This piece passes a wrist gear's torque, up to 70 N m when a brake slips, to the next link of a robot arm, and 3,000 are needed a year. On one side is the gear's bearing ring, 22 mm in the bore and 48 mm outside, with eight M4 threads on a 34 mm circle and a 4 mm blind hole between two of them on that circle for the diamond head of an angle pin, whose 3 mm shank is pressed into this piece; the ring's face is the datum, and the gear's grease must not leak past it. The next link's 76 mm bore slides over this piece to a shoulder 9 mm from the datum, held by twelve radial M3 screws and clocked by a 3 mm radial pin midway between two of them, all 4.5 mm from the datum, and a 17 mm steel cable tube with a 12 mm bore must stand firmly on the joint's axis and run back through the gear, even when warm.

It is a round adapter, so it is turned from 6061-T6 and then drilled.

The rim is 75.97 mm across and 9 mm thick, a close slide in the link's bore, with the twelve M3 threads on its middle line. Inside it, a 44 mm dish leaves a 4 mm web under the eight M4 screws, whose 4 mm heads sink below the end face. At 70 N m each carries 70 / 0.017 / 8 = 515 N sideways. Friction of 0.15 takes that at a clamp force of 3.4 kN.

A pilot, 21.94 mm across and 8 mm long, centres the ring and leaves room for aluminium to swell. The pin's diamond head bears only along the bolt circle and is free toward the axis, so it only sets the angle.

The tube's hole is 16.94 mm, a 0.06 mm press, so that it stays tight when warm, and a ledge stops the tube. A 0.75 mm deep groove in the datum face holds a 25 × 1 mm O-ring against the grease.

The model, in build123d:

```python
"""Small output flange. The datum face lies at z = -48, with the gear toward +z and the next link toward -z."""

import math
from dataclasses import dataclass
from types import SimpleNamespace
from build123d import *

SEAM_SLIP = 0.03  # off the diameter of a seam's pilot: turned to g7 in H7, so that the radial screws draw the sleeve down on it
TUBE_PRESS, PILOT_SLIP = 0.06, 0.06  # the steel cable tube stays tight in its warm aluminium flange, whose pilot leaves room to swell
LEAD = 0.5  # lead-in chamfer
PITCH = {2.5: 0.45, 3: 0.5, 4: 0.7, 6: 1}
CLEARANCE = {2.5: 2.9, 3: 3.4, 4: 4.5, 6: 6.6, 10: 11}
DRILL_POINT = 118
SEAM_PIN, SEAM_PIN_ANGLE = (3, 8), 180
LIP_LAP = 1.5
RING_SQUEEZE, RING_ROOM = 0.25, 0.5  # an O-ring's groove: shallower than its cord by this share, and wider by this


def seam(d, screw, count, lead, length, turns=False):
    """Where two modules meet: a sleeve over a pilot, and a ring of radial screws under a rubber band. At a joint the band's lip lies beyond the screws."""
    heads = {4: 9.2, 3: 7}[screw]
    band_w = heads + LIP_LAP
    band_t, sleeve_t, screw_l = {4: (2.5, 4, 12), 3: (2, 3, 8)}[screw]
    return SimpleNamespace(d=d, screw=screw, screw_l=screw_l, count=count, lead=lead, band_w=band_w, sleeve_t=sleeve_t, turns=turns,
                           r=d / 2, floor_r=d / 2 - band_t, bore_r=d / 2 - band_t - sleeve_t,
                           screw_z=lead + (heads if turns else band_w) / 2, length=length)


PLATE_T = 7
PLATE_SPIGOT = 2
STATOR_WALL = 3  # the sleeve round a stator
DIAMOND_HEAD = 1
WAVE_H = 1
BOARD_T = 1.6
BOARD_PILLAR = 15
ANCHOR_R = 5
WHEEL_LIFT, WHEEL_T = 2, 1.5  # brake wheel
LINING_T = 0.5
FRICTION_T = 0.8
SHIM_T = 0.2
HUB_T = 5.5
GAP_SHIM_T = 1
SEAL_LEAD = 20


class Joint:
    """Sizes of one joint size. z runs from the output toward the cap; the side port crosses at z = 0 and points along +x."""

    def __init__(j, name):
        def pick(large, small):
            return large if name == "Large" else small

        j.name = name
        j.r = pick(59, 43)
        j.face = pick(80, 59)  # to the next link
        j.crown = pick(75, 60)
        j.rim = pick((2, 62), (7, 46))  # the trim's lower edge, opposite the port and over it
        j.skirt = pick((18, 65), (17, 49))  # its upper edge
        j.crown_round = pick(6, 5)
        j.bank_r, j.bank_h, j.badge_r = pick(((41.5, 45), 2, 38.5), ((28.5, 31.5), 1.5, 26.5))  # the crown's dish, and the disc that stands in it
        j.pillar_r = pick(50, 35)
        j.pillar_angles = pick((45, 135, 225, 315), (60, 180, 300))
        # At the loosest fit the seam holds 270 or 75 N m by friction: more than the brake lets through.
        j.seam = seam(2 * j.r, pick(4, 3), pick(16, 12), pick(5, 3), pick(15.5, 12.5), turns=True)
        j.mouth = j.seam.lead + j.seam.band_w - LIP_LAP - j.face
        j.labyrinth_z = j.seam.length + 0.8 - j.face

        # Walls and output flange
        j.wall = pick(4, 3)
        j.inner_r = j.r - j.wall
        j.cap_t = pick(2.4, 2)
        j.flange_z, j.dish_z, j.output_z = pick((-76, -70, -65), (-57, -52, -48))
        j.dish_r = pick(31, 22)
        j.pilot_r, j.pilot_h = pick((16, 10), (11, 8))
        j.output_screw, j.output_circle, j.output_pin = pick(((6, 16), 24, (5, 12)), ((4, 10), 17, SEAM_PIN))
        j.pin_head_d, j.pin_head_h = j.output_pin[0] + DIAMOND_HEAD, j.dish_z + j.output_pin[1] - j.output_z
        j.tube_seal = pick((25, 38, 7), (17, 28, 5))
        j.tube_r = j.tube_seal[0] / 2
        j.stem_r, j.tube_bore_r, j.tube_thread = pick((11, 8.5, 20), (7.5, 6, 14))
        j.flange_ring, j.gear_ring = pick(((35, 1.5), (75, 1.5)), ((25, 1), (55, 1.5)))  # O-rings that shut the grease in: bore, cord

        # Strain wave gear with its crossed roller bearing
        j.gear_size = pick("25, high torque", "17")
        j.gear_r, j.gear_z = pick((53.5, -25), (39, -18))
        j.spline_t, j.lug_t = pick((10, 6), (7, 3))
        j.spline_pilot_r, j.spline_pilot_h = pick((35, 3), (25, 2.5))
        j.cup_r = pick(31, 21.3)
        j.race_r, j.race_w, j.race_outer_r = pick((34, 15, 43), (24, 11, 31.5))
        j.output_seal = (2 * j.race_r, 2 * j.race_r + 8, 3)
        j.gear_screw, j.gear_circle = pick(((4, 25), 48), ((3, 16), 35.5))
        j.wave_screw, j.wave_circle = pick(((3, 10), 14.5), ((2.5, 8), 10.25))
        j.tube_seal_top = j.gear_z - j.spline_t - j.wave_screw[0] - 0.5
        j.track_top = j.tube_seal_top - (j.tube_r - j.stem_r) / math.tan(math.radians(SEAL_LEAD))

        # Motor, shaft and bearings
        j.bulkhead_t = pick(9, 6)
        j.front_bearing = pick((35, 47, 7), (25, 32, 4))
        j.rear_bearing = pick((30, 42, 7), (20, 32, 7))
        j.shaft_seal = pick((35, 42, 4), (25, 32, 4))
        j.seal_z = j.gear_z + j.spline_pilot_h
        j.spring_z = j.seal_z + j.shaft_seal[2] + pick(1.5, 1)
        j.front_z = j.spring_z + WAVE_H
        j.hub_z = j.front_z + j.front_bearing[2]
        j.shaft_z, j.shaft_bore_r = pick((-29, 11.5), (-21, 8))
        j.shoulder_r, j.rotor_bore_r, j.rotor_r = pick((20, 18.5, 31), (14, 12, 21.5))
        j.stator_r, j.stack_z, j.stack_h, j.coil_h = pick((42.5, -7.5, 17.5, 3.5), (30, -4.5, 10, 2))
        j.coil_r, j.slots, j.poles = pick((32.5, 24, 20), (23, 18, 16))
        j.hub_r = pick(27, 18.5)
        j.sleeve_r = j.stator_r + STATOR_WALL
        j.deck = pick(23, 17)  # top of the rear plate
        j.sleeve_z = j.deck - PLATE_T
        j.rear_z = j.sleeve_z - PLATE_SPIGOT
        # The rear bearing is held both ways and takes the wave generator's thrust; the front one floats on a light spring.
        j.clip_d, j.clip_t = pick((44.5, 1.75), (33.7, 1.2))  # groove to DIN 472
        j.preload_spring, j.preload_n = pick(((41, 46.5, 0.45), 40), ((28, 31.5, 0.25), 14))
        j.plate_r, j.plate_flat, j.board_flat = j.inner_r - 1, pick(45, 34), pick(44, 31.5)
        j.plate_screw, j.plate_circle, j.boss_r = pick(((4, 16), 46.5, 4.5), ((3, 16), 34.5, 4))
        j.lead_r, j.lead_angle = pick((38.5, 200), (28.5, 225))

        # Brake, encoders and board
        j.pin_r, j.pin_angle = pick((37, 90), (28, 105))
        j.spokes, j.spoke_root = pick((6, 12), (4, 11))  # at full speed the pin rises past the wheel's edge between two spokes
        # The wheel lies between two linings and slips at 2.2 or 0.7 N m: twice the heaviest load, and two thirds of what the gear bears for a moment.
        j.journal_r, j.friction_r = pick((17.45, 26), (12.45, 17.5))
        j.clutch_spring, j.clutch_n, j.shim = pick(((36, 45, 0.5), 126, (35, 45)), ((25.5, 32.5, 0.3), 60, (25, 35)))
        j.motor_code = pick((21, 26), (16, 20))
        j.output_code, j.carrier_flats = pick(((13.5, 17), 23), ((10.5, 14), 17))
        j.wheel_z = j.deck + WHEEL_LIFT
        j.friction_z = j.wheel_z + WHEEL_T + LINING_T
        j.flats_z = j.friction_z - 0.3
        j.nut_z = j.friction_z + (FRICTION_T + WAVE_H + SHIM_T)
        j.code_z = j.nut_z + HUB_T
        j.shaft_top = j.code_z - 1.5
        j.board_z = j.deck + BOARD_PILLAR
        j.board_top = j.board_z + BOARD_T
        j.carrier_z, j.carrier_top = j.shaft_top + 0.5, j.board_z - 0.5
        j.stem_top = j.shaft_top + 1
        j.thread_z = j.stem_top + GAP_SHIM_T
        j.gap_shim = (j.tube_thread, j.tube_thread + 2, GAP_SHIM_T)
        j.tube_top, j.board_hole_r = j.board_z + 0.3, j.tube_thread / 2 + 1  # the tube ends inside the board's hole, with 1.3 to spare along its axis
        j.anchor_l = j.board_hole_r + 4 - ANCHOR_R
        j.anchor_legs = [(j.anchor_l - 1.2, y) for y in (1.6, -1.6)]
        j.tie_h = pick(9, 3.7)
        j.cap_pillar = pick(25, 20)
        j.pad_z = j.board_top + j.cap_pillar

        # The air gaps are 62 across and 17.5 long, or 43 and 10: the motors' torques ask under 16 kPa there, which a shut housing can cool.
        # At 80 % efficiency the motors give 128 and 36 N m without end; the large gear, a high-torque type, bears 140.
        j.motor_nm, j.rated_nm, j.peak_nm, j.speed = pick((1.6, 125, 157, 180), (0.45, 36, 54, 225))
        j.grams = pick(dict(stator=455, rotor=195, inner=300, outer=570, spline=440, cup=70, wave=170),
                       dict(stator=130, rotor=68, inner=110, outer=220, spline=170, cup=30, wave=65))


SMALL = Joint("Small")


def polar(r, angle):
    return r * math.cos(math.radians(angle)), r * math.sin(math.radians(angle))


def spaced(count):
    """Even angles that straddle +x."""
    return [(k + 0.5) * 360 / count for k in range(count)]


def half_section(*corners):
    """A sketch through corners (r, z). A third number chamfers its corner, or rounds it if it is negative."""
    with BuildSketch() as sketch:
        Polygon(*[c[:2] for c in corners], align=None)
        for r, z, size in (c for c in corners if len(c) == 3):
            corner = sketch.vertices().sort_by_distance((r, z, 0))[0]
            if size > 0:
                chamfer(corner, size)
            else:
                fillet(corner, -size)
    return Plane.XZ * sketch.sketch


def revolved(*corners, on=Plane.XY, mode=Mode.ADD):
    revolve(on * half_section(*corners), Axis(on.origin, on.z_dir), mode=mode)


def ring(r0, r1, z0, z1, edge=0, **how):
    """A ring or a disc, with its edges chamfered if edge is given."""
    revolved(*[(r, z, edge) if edge and r else (r, z) for r, z in ((r0, z0), (r1, z0), (r1, z1), (r0, z1))], **how)


@dataclass
class Holes:
    """A pattern of like holes. Each place is a mouth, with z pointing out of the work."""
    name: str
    kind: str  # drill, tap or ream
    d: float
    depth: float
    places: list
    through: bool = False
    fine: float = 0  # a pitch that isn't coarse
    sink: float = 0
    counterbore: tuple = ()

    @property
    def pitch(self):
        return self.fine or PITCH[self.d]

    @property
    def mouth_d(self):
        return self.counterbore[0] if self.counterbore else self.d

    @property
    def drill_d(self):
        return self.d - (self.pitch if self.kind == "tap" else 0.2 if self.kind == "ream" else 0)

    @property
    def drill_depth(self):
        return self.depth + (0 if self.through or self.kind == "drill" else 2 * self.pitch if self.kind == "tap" else 0.7)

    @property
    def point(self):
        return self.drill_d / 2 / math.tan(math.radians(DRILL_POINT / 2))


def drilled(*patterns):
    for h in patterns:
        r, core, above = h.d / 2, h.drill_d / 2, 0.2
        wide = h.mouth_d / 2
        mouth = [(h.sink / 2 + above, above), (wide, wide - h.sink / 2)] if h.sink else [(wide, above)]
        if h.counterbore:
            mouth += [(wide, -h.counterbore[1]), (r, -h.counterbore[1])]
        end = [(0, -h.depth)] if h.through else [(0, -h.drill_depth - h.point)]
        if not h.through and h.kind != "drill":
            end = [(core, -h.depth), (core, -h.drill_depth), *end]
        tool = Solid.revolve(half_section((0, above), *mouth, (r, -h.depth), *end).face(), 360, Axis.Z)
        add([place * tool for place in h.places], mode=Mode.SUBTRACT)


def up(points, z):
    return [Pos(x, y, z) for x, y in points]


def circle(r, angles):
    return [polar(r, a) for a in angles]


def radial(r, angles, z, on=Plane.XY):
    return [on.location * Rot(0, 0, a) * Pos(r, 0, z) * Rot(0, 90, 0) for a in angles]


def ring_groove(size):
    """Inner and outer radius and depth of the face groove for an O-ring."""
    bore, cord = size
    return bore / 2 - RING_ROOM / 2, bore / 2 + cord + RING_ROOM / 2, cord * (1 - RING_SQUEEZE)


def flange_holes(j):
    s, web = j.seam, j.output_z - j.dish_z
    on = Plane.XY.offset(-j.face)
    return dict(screws=Holes("output screws", "drill", CLEARANCE[j.output_screw[0]], web, up(circle(j.output_circle, spaced(8)), j.output_z), True),
                pin=Holes("output pin", "ream", j.output_pin[0], web, up(circle(j.output_circle, [0]), j.output_z), True),
                seam=Holes("seam screws", "tap", s.screw, s.screw_l - s.sleeve_t + 1.5, radial(s.bore_r, spaced(s.count), s.screw_z, on)),
                seam_pin=Holes("seam pin", "ream", SEAM_PIN[0], SEAM_PIN[1] - s.sleeve_t + 0.5, radial(s.bore_r, [SEAM_PIN_ANGLE], s.screw_z, on)))


j = SMALL

r, pilot, top, seat = j.seam.bore_r - SEAM_SLIP / 2, j.pilot_r - PILOT_SLIP / 2, j.output_z + j.pilot_h, j.dish_z + 2
with BuildPart() as part:
    revolved((j.dish_r, j.flange_z, LEAD), (r, j.flange_z, LEAD), (r, j.output_z, LEAD), (pilot, j.output_z), (pilot, top, LEAD),
             (j.tube_r - TUBE_PRESS / 2, top, LEAD), (j.tube_r - TUBE_PRESS / 2, seat), (j.tube_bore_r, seat), (j.tube_bore_r, j.dish_z, -1.5), (j.dish_r, j.dish_z, -1))
    r0, r1, deep = ring_groove(j.flange_ring)
    ring(r0, r1, j.output_z - deep, j.output_z, mode=Mode.SUBTRACT)
    drilled(*flange_holes(j).values())

result = part.part
```
